- Thumb piece of a spring latch: finger and thumb pull it outward to free a lock ring.
- Datum: the ring's rim, where the piece rests when latched, and the latch's axis, which points outward.
- It slides on a fixed 5 mm stem. The stem's head, 9 mm across and 4 mm high, has its underside at 29.7 mm.
- Travel: 3.2 mm to free the ring, then a stop 1 mm further.
- A spring, 7 mm across and 29 mm long when free, with a rate of 1.37 N/mm, pushes from the head. About 12 N is wanted when latched.
- It carries two pressed 2.5 mm pins, 6.5 mm to either side of the axis: one locks the ring, one stops the piece turning. Each needs about 7 mm of seat.
- A hose fitting 12 mm toward the wrist and 13 mm aside needs 24 mm of room.
- 600 a year; greasy gloves.

Everything runs along one axis, so the slider is a small block bored from both ends. It is milled from 6061-T6 flat bar on its two thumb faces, tumbled and anodised.

The body is 18.5 mm wide, which leaves 1.5 mm of wall outside the pins, and 0.8 mm where the bevel passes one of them. It is 30.5 mm long and 12 mm thick, thinned to 8 mm over the 9 mm next to the ring.

From the outer end, a 9.4 mm bore takes the stem's head. Its floor lies 25.5 mm from the rim face, so it meets the head after 29.7 - 25.5 = 4.2 mm of travel. Below it, a 7.4 mm pocket seats the spring at 9.5 mm: latched, the spring is 20.2 mm long and pushes with 8.8 × 1.37 = 12 N. The rest of the bore is 5.03 mm and runs on the stem.

Four shallow grooves on each thumb face help a greasy glove. One edge is bevelled at an angle to clear the fitting's room.

The part in FreeCAD (millimetres):

```python
"""Latch slider. The thumb piece; its face toward the rim lies on z = 0."""

import math
import FreeCAD as App
import Part
from FreeCAD import Vector

DRILL_POINT = 140
MOUTH = 0.4  # chamfer on holes
REAM_STOCK, REAM_SHORT = 0.2, 0.6
PRESS = 0.02  # a dowel's seat is reamed this much under, and the dowel is pressed to height under a gauge sleeve
FLAT_R = 99
LINES = 12
BODY_PORT_Z = 9
RING_D = 199.6
LATCH_ANGLE, LATCH_Z, LATCH_PITCH, LATCH_FLAT_R = 22.5, 21, 6.5, 99.5
LATCH_DROP, LATCH_PULL = 3.2, 1
LATCH_R = RING_D / 2 + LATCH_DROP
SLIDER_W, SLIDER_L, NECK_T, NECK_L = 18.5, 30.5, 8, 9
PAD_T, PAD_CORNER, SLIDER_MOUTH = 12, 4, 0.3
BOSS_D, BOSS_H = 11, 1
FITTING_D, BEVEL_ANGLE = 24, 30  # the slider is bevelled to leave this room round port 2, for a G1/4 fitting and its socket
PANEL_RIM, PANEL_START, PANEL_DEPTH, PANEL_CORNER = 1.3, 11, 0.3, 2.2
RIBS, RIB_START, RIB_PITCH, RIB_W, RIB_L, RIB_X, RIB_DEPTH = 4, 17.7, 3.4, 2, 11, 3, 0.2
SIDE_SLOT_W, SIDE_SLOT_DEPTH, SIDE_SLOT_Z, SIDE_SLOT_RUNOUT = 3, 2, 15.5, 8
LATCH_PIN_D = 2.5
LATCH_PIN_HOLE = 8.5
STEM_L = 40
STEM_SUNK = 10  # the shoulder stands in the body, so that a knock doesn't bend the thread's neck
STEM_SEAT_R = LATCH_FLAT_R - STEM_SUNK
STEM_BORE_D, STEM_CBORE_D, SPRING_POCKET_D, SPRING_SEAT_Z = 5.03, 9.4, 7.4, 9.5
STEM_HEAD_Z = STEM_SEAT_R + STEM_L - LATCH_R


def polar(r, angle):
    return r * math.cos(math.radians(angle)), r * math.sin(math.radians(angle))


def rim(angle, r, z):
    """A place on the rim: its Z points outward, and its X along the changer's axis."""
    turn = App.Rotation(Vector(0, 0, 1), Vector(*polar(1, angle - 90), 0), Vector(*polar(1, angle), 0))
    return App.Placement(Vector(*polar(r, angle), z), turn)


def above(z):
    return App.Placement(Vector(0, 0, z), App.Rotation())


def below(z):
    """The level z, for features that enter from the underside."""
    return App.Placement(Vector(0, 0, z), App.Rotation(Vector(1, 0, 0), 180))


def circle_of(level, r, angles):
    return [App.Placement(Vector(*polar(r, a), 0), App.Rotation()) * level for a in angles]


def spaced(count, first=0):
    return [first + k * 360 / count for k in range(count)]


def hole(d, depth, mouth=MOUTH, flat=False, tip=DRILL_POINT):
    """The cutter for a hole with a chamfered mouth, down from the origin; it ends flat or in the drill's point."""
    down = Vector(0, 0, -1)
    cutter = Part.makeCylinder(d / 2, depth, Vector(0, 0, 0), down)
    if mouth:
        cutter = cutter.fuse(Part.makeCone(d / 2 + mouth, d / 2, mouth, Vector(0, 0, 0), down))
    if not flat:
        point = d / 2 / math.tan(math.radians(tip / 2))
        cutter = cutter.fuse(Part.makeCone(d / 2, 0, point, Vector(0, 0, -depth), down))
    return cutter


def pilot_drill(d):
    return round(d - REAM_STOCK, 1)


def reamed(d, depth, mouth=MOUTH):
    """The cutter for a blind reamed hole."""
    return hole(d, depth - REAM_SHORT, mouth, flat=True).fuse(hole(pilot_drill(d), depth, 0))


def slot(a, b, width, depth):
    """A round-ended slot between the centres a and b, extruded along Y."""
    along = (b - a).normalize() * (width / 2)
    across = along.cross(Vector(0, 1, 0))
    edges = [
        Part.LineSegment(a + across, b + across),
        Part.Arc(b + across, b + along, b - across),
        Part.LineSegment(b - across, a - across),
        Part.Arc(a - across, a - along, a + across),
    ]
    return Part.Face(Part.Wire([e.toShape() for e in edges])).extrude(Vector(0, depth, 0))


RIB_ZS = [RIB_START + k * RIB_PITCH for k in range(RIBS)]


def slider_outline():
    """The slider seen from a thumb face: X along the changer's axis, Z outward."""
    x = SLIDER_W / 2
    bulge = PAD_CORNER * (1 - math.sqrt(0.5))
    corner_start = Vector(-x, 0, SLIDER_L - PAD_CORNER)
    corner_end = Vector(PAD_CORNER - x, 0, SLIDER_L)
    sides = Part.makePolygon([corner_end, Vector(x, 0, SLIDER_L), Vector(x, 0, 0), Vector(-x, 0, 0), corner_start])
    corner = Part.Arc(corner_start, Vector(bulge - x, 0, SLIDER_L - bulge), corner_end).toShape()
    return Part.Face(Part.Wire(sides.Edges + [corner]))


def bevel_plane():
    """In the latched slider's frame: a plane that touches the room of port 2's fitting, and faces the port's axis."""
    port = rim(LATCH_ANGLE, LATCH_R - LATCH_DROP, LATCH_Z).inverse() * rim(360 / LINES, FLAT_R, BODY_PORT_Z)
    across = math.cos(math.radians(BEVEL_ANGLE))
    along = across * math.tan(math.radians(360 / LINES - LATCH_ANGLE))
    normal = Vector(-math.sqrt(1 - across**2 - along**2), -across, -along)
    return App.Placement(port.Base - normal * (FITTING_D / 2), App.Rotation(Vector(0, 0, 1), normal))


outline = slider_outline()
slider = outline.translated(Vector(0, -PAD_T / 2, 0)).extrude(Vector(0, PAD_T, 0))

for side in (-1, 1):
    face_y = side * PAD_T / 2
    neck_depth = (PAD_T - NECK_T) / 2
    slider = slider.cut(
        Part.makeBox(2 * SLIDER_W, 2 * neck_depth, 2 * NECK_L, Vector(-SLIDER_W, face_y - neck_depth, -NECK_L))
    )
    # Thumb panel, open toward the tool, with four grooves
    panel = Part.makeBox(
        2 * SLIDER_W, 2 * PANEL_DEPTH, SLIDER_L,
        Vector(PANEL_RIM - SLIDER_W / 2, face_y - PANEL_DEPTH, PANEL_START),
    )
    corners = [e for e in panel.Edges if abs(e.Length - 2 * PANEL_DEPTH) < 1e-4]
    slider = slider.cut(panel.makeFillet(PANEL_CORNER, corners))
    rib_depth = PANEL_DEPTH + RIB_DEPTH
    reach = (RIB_L - RIB_W) / 2
    for z in RIB_ZS:
        start = Vector(RIB_X - reach, face_y - rib_depth, z)
        end = Vector(RIB_X + reach, face_y - rib_depth, z)
        slider = slider.cut(slot(start, end, RIB_W, 2 * rib_depth))
    x = side * (SLIDER_W / 2 - SIDE_SLOT_DEPTH + SIDE_SLOT_RUNOUT)
    start = Vector(x, -SIDE_SLOT_W / 2, SIDE_SLOT_Z)
    end = Vector(x, -SIDE_SLOT_W / 2, SIDE_SLOT_Z + SLIDER_L)
    slider = slider.cut(slot(start, end, 2 * SIDE_SLOT_RUNOUT, SIDE_SLOT_W))

around_boss = Part.makeBox(2 * SLIDER_W, 2 * PAD_T, 2 * BOSS_H, Vector(-SLIDER_W, -PAD_T, SLIDER_L - BOSS_H))
boss = Part.makeCylinder(BOSS_D / 2, 2 * BOSS_H, Vector(0, 0, SLIDER_L - BOSS_H))
slider = slider.cut(around_boss.cut(boss))

size = 4 * SLIDER_L
bevel = Part.makeBox(size, size, size, Vector(-size / 2, -size / 2, 0))
slider = slider.cut(bevel.transformed(bevel_plane().toMatrix()))

top = above(SLIDER_L).toMatrix()
stem_cbore = hole(STEM_CBORE_D, SLIDER_L - STEM_HEAD_Z + LATCH_PULL, SLIDER_MOUTH, flat=True)
slider = slider.cut(stem_cbore.transformed(top))
spring_pocket = hole(SPRING_POCKET_D, SLIDER_L - SPRING_SEAT_Z, 0, flat=True)
slider = slider.cut(spring_pocket.transformed(top))
stem_bore = hole(STEM_BORE_D, SLIDER_L, SLIDER_MOUTH, flat=True)
slider = slider.cut(stem_bore.transformed(below(0).toMatrix()))
for place in circle_of(below(0), LATCH_PITCH, spaced(2)):
    pin_hole = reamed(LATCH_PIN_D - PRESS, LATCH_PIN_HOLE, SLIDER_MOUTH)
    slider = slider.cut(pin_hole.transformed(place.toMatrix()))

result = slider.removeSplitter()
Part.show(result)
```
